Every rotor of a quadcopter needs a fixed part that joins its motor to the pod on the arm's end, takes 50 N of thrust and 1.4 N m of peak torque, and cools the speed controller fixed under it; 1,600 are made a year, for use in rain. Heights count from the pod's top: the stator has a 32 mm bore and stands from 9 to 21 mm, its coils hang down to 6.5 and the turning bell, 65 mm across, to 6, and two 8 x 16 x 5 mm bearings fill 4.5 to 9.5 and 19 to 24. From the rotor's axis, pod screws (M3) come up at x −11 and 17, y ±18.5, controller screws (M2.5) at x ±14, y 0, and three 3.4 mm leads pass at x −24, y −4.4, 0 and 4.4, in a rubber seal that is 6.6 x 15.4 mm when free. Between x −6 and 12 the pod reaches out only to y ±21; beyond that the part is open below.

Stator and bearings must share one axis, since the magnets run close round the stator. So both bearing seats and the stator's seat are turned in one chucking, from aluminium 6061-T6, which also carries the controller's heat into the pod.

The foot is a 65 mm disc, 5 mm thick, 1 mm under the bell. A 20 mm tube holds the bearings. Its seats are 0.015 mm tight, and aluminium outgrows steel by that much only after about 0.015 / (16 × 0.000012) = 78 K of warming. A 14.4 mm waist between them gives both outer rings a shoulder.

The stator sits on a ring that four spokes carry round the tube, which saves metal. The controller's threads run up into two of these spokes, where the metal is deep enough. Pockets 3.5 mm deep lighten the disc, and two are cut through to give the stator air and let water out. A 6 x 14.8 mm slot passes the leads and squeezes their seal, which keeps rain out of the pod.

The part in build123d (millimetres):

```python
"""Motor base. The rotor's axis is z, and the pod's top is at z = 13."""

import math
from functools import cache
from build123d import *

MOTOR_D = 65
POD_TOP = 13
PILLARS = [(x, s * 18.5, z) for x, z in ((-11, -9), (17, -14)) for s in (1, -1)]
ESC_SCREW = 14
ESC_TAP = (5, 6.5)
BASE_TOP, TUBE_OD, STATOR_Z, BEARING_TOP = 18, 20, 22, 37
STATOR_BORE, SPOKES, SPOKE_SLOT_R, SPOKE_SLOT_W, SPOKE_SLOT_ARC, SPOKE_SLOT_Z = 32, 4, 12.2, 4.2, 55, 17  # the stator's seat is a ring on spokes round the bearing tube
BEARING_688, LOWER_BEARING_Z = (8, 16, 5), 17.5
STATOR_H = 12
PHASE_X = -24
PHASE_D = 3.4
PHASE_Y = (-4.4, 0, 4.4)
BASE_POCKETS, BASE_POCKET_R, BASE_POCKET_W, BASE_POCKET_DEPTH = ((-21, 42), (73, 22), (-95, 22)), 24, 13, 3.5
BASE_VENT_R, BASE_VENT_W = 25.5, 6  # through the side pockets' floors: air for the stator, and a way out for rain
ADD = Mode.ADD
CUT = Mode.SUBTRACT


def tan(degrees):
    return math.tan(math.radians(degrees))


def shape(points, radius=0, on=Plane.XY):
    """A sketch of one polygon, with round corners."""
    with BuildSketch(on) as sketch:
        area = sum(a[0] * b[1] - a[1] * b[0] for a, b in zip(points, [*points[1:], points[0]]))
        Polygon(*(points if area > 0 else points[::-1]), align=None)
        if radius:
            fillet(sketch.vertices(), radius)
    return sketch.sketch


def pins(d, spots, start, end, mode=ADD, draft=0, on=Plane.XY):
    """Round bosses or holes, d across at start; with draft they narrow toward end."""
    height, (low, high) = abs(end - start), (d / 2, d / 2 - abs(end - start) * tan(draft))[::1 if end > start else -1]
    with Locations(on.offset((start + end) / 2)), Locations(*[tuple(p) for p in spots]):
        Cone(low, high, height, mode=mode) if draft else Cylinder(low, height, mode=mode)


def turned(profile, axis=Axis.Z, mode=ADD):
    """Revolves (diameter, place along the axis) about z or x."""
    revolve(shape([(d / 2, s) for d, s in profile], on=Plane.XZ) if axis == Axis.Z else shape([(s, d / 2) for d, s in profile]), axis, mode=mode)


def whole(half):
    return [*half, *[(-p[0], *p[1:]) for p in reversed(half)]]


BEARING_SEAT, BEARING_WAIST = BEARING_688[1] - 0.015, BEARING_688[1] - 1.6
STATOR_TOP, STATOR_SEAT = STATOR_Z + STATOR_H, STATOR_BORE - 0.04
BASE_TURNED = [(TUBE_OD - 0.6, BEARING_TOP), (TUBE_OD, BEARING_TOP - 0.3), (TUBE_OD, STATOR_TOP), (STATOR_SEAT - 0.8, STATOR_TOP), (STATOR_SEAT, STATOR_TOP - 0.4), (STATOR_SEAT, STATOR_Z),
               (STATOR_BORE + 2, STATOR_Z), (STATOR_BORE + 2, BASE_TOP), (MOTOR_D, BASE_TOP)]


def base_pockets():
    with BuildSketch() as sketch:
        for start, arc in BASE_POCKETS:
            with BuildLine(mode=Mode.PRIVATE) as path:
                CenterArc((0, 0), BASE_POCKET_R, start, arc)
            SlotArc(path.edge(), BASE_POCKET_W)
    return sketch.sketch


def spoke_slot(angle, on):
    with BuildSketch(on) as sketch:
        with BuildLine(mode=Mode.PRIVATE) as path:
            CenterArc((0, 0), SPOKE_SLOT_R, angle + 180 / SPOKES - SPOKE_SLOT_ARC / 2, SPOKE_SLOT_ARC)
        SlotArc(path.edge(), SPOKE_SLOT_W)
    return sketch.sketch


def base_vents():
    with BuildSketch() as sketch:
        for start, arc in BASE_POCKETS[1:]:
            with BuildLine(mode=Mode.PRIVATE) as path:
                CenterArc((0, 0), BASE_VENT_R, start, arc)
            SlotArc(path.edge(), BASE_VENT_W)
    return sketch.sketch


def phase_slot(grow=0, z=0):
    with BuildSketch(Plane.XY.offset(z)) as sketch:
        with Locations((PHASE_X, 0)):
            SlotCenterToCenter(2 * PHASE_Y[-1], PHASE_D + 2.6 + 2 * grow, rotation=90)
    return sketch.sketch


@cache
def make_motor_base():
    seat, width = BEARING_SEAT, BEARING_688[2]
    with BuildPart() as part:
        turned([(seat + 0.8, POD_TOP), (MOTOR_D - 0.6, POD_TOP), (MOTOR_D, POD_TOP + 0.3), *BASE_TURNED[::-1], (seat + 0.6, BEARING_TOP), (seat, BEARING_TOP - 0.3),
                (seat, BEARING_TOP - width), (BEARING_WAIST, BEARING_TOP - width), (BEARING_WAIST, LOWER_BEARING_Z + width), (seat, LOWER_BEARING_Z + width), (seat, POD_TOP + 0.4)])
        extrude(Plane.XY.offset(BASE_TOP) * base_pockets(), -BASE_POCKET_DEPTH, mode=CUT)
        extrude(base_vents(), BASE_TOP, mode=CUT)
        extrude(phase_slot(), BASE_TOP, mode=CUT)
        pins(3, [p[:2] for p in PILLARS], POD_TOP, BASE_TOP, CUT)
        for k in range(SPOKES):
            extrude(spoke_slot(360 * k / SPOKES, Plane.XY.offset(SPOKE_SLOT_Z)), STATOR_TOP - SPOKE_SLOT_Z, mode=CUT)
        for d, depth in zip((2.5, 2.05), ESC_TAP):
            pins(d, whole([(ESC_SCREW, 0)]), POD_TOP, POD_TOP + depth, CUT)
    return part.part


result = make_motor_base()
```
